Totes ride on a 430 mm wide antistatic belt, and the belt needs a surface to slide on between its two rollers. Zero is the top of the front crossbar, over its axis, at mid-width; y runs rearward.

Three crossbars of anodised aluminium, 20 mm square with corners rounded to 2.5 mm, lie at y 0, 250 and 500. The first has M5 threads in its front face and the last in its rear face, at x 0 and ±150, 10 mm down. The side walls are at x ±222. The rollers are 50 mm across, with axes at y -45 and 547, the rear one adjustable by 7.5 mm each way. Their tops are 2 mm up, and the belt should run level from one to the other.

The load is 600 N of totes, sliding in both directions all shift. The belt must not catch at either end, and static should not build up. Dry room. 200 a year.

A belt that rubs all shift would wear through paint, so this is bare stainless 304: smooth, conductive and with no coating to lose. It is 2 mm thick, exactly the step from crossbars to roller tops, so the belt runs level.

The crossbars' anodising insulates the bed, so without an earth lead it could hold its charge. The crossbar's designer is asked to have the front bar's threads, M5 in its face and M6 in its ends, cut after anodising, so that the screws connect the bed to it. The wiring's designer is asked for a 1.5 mm² lead to bare metal on the robot's chassis, with a ring under the head of the M6 screw that holds this bar to the wall at x -222. Locking compound on the screws can spoil the contact, so a meter between bed and chassis has to prove it at assembly.

The sheet is 440 mm wide, 5 mm past the belt on each side and 2 mm clear of the walls. Both ends fold down over the outer crossbars with a 4 mm outside radius, which leads the belt on in either direction. The folds are 22 mm deep, cover the bars' faces and hold the six M5 screws, so no screw head touches the belt.

With the load spread over the bed, one 250 mm span carries about 286 N and sags about 1 mm at most, taken as simply supported; its stress is near 30 MPa. Laser cutting and two folds make it with no tooling.

CAD program (OpenSCAD, mm):

```openscad
// Slider bed. The origin lies 255 mm behind the front crossbar's axis and 10 mm below its top.

$fn = 96;
eps = 0.01;

CLEAR_5 = 5.5;  // ISO 273, medium

MODULE_L = 680;
BAR = 20;
BAR_HOLES = [-150, 0, 150];
BED_T = 2;
BED_R = 2;
BED_W = 440;
BED_LIP = 22;
BARS_Y = [-255, -5, 245];

front = BARS_Y[0] - BAR / 2 - BED_T;
rear = BARS_Y[2] + BAR / 2 + BED_T;
top = BAR / 2 + BED_T;

// Rectangle from y0 to y1 and z0 to z1, with its two upper corners rounded.
module arch(y0, y1, z0, z1, r) {
    hull() {
        translate([y0, z0]) square([y1 - y0, z1 - r - z0]);
        for (y = [y0 + r, y1 - r])
            translate([y, z1 - r]) circle(r);
    }
}

// Section of the bent sheet: BED_R is the inner radius.
module folded() {
    difference() {
        arch(front, rear, top - BED_LIP, top, BED_R + BED_T);
        arch(front + BED_T, rear - BED_T, top - BED_LIP - eps, top - BED_T, BED_R);
    }
}

difference() {
    rotate([90, 0, 90])
        linear_extrude(BED_W, center = true)
            folded();

    // Screw holes through both lips
    for (x = BAR_HOLES)
        translate([x, 0, 0])
            rotate([90, 0, 0])
                cylinder(d = CLEAR_5, h = MODULE_L, center = true);
}
```
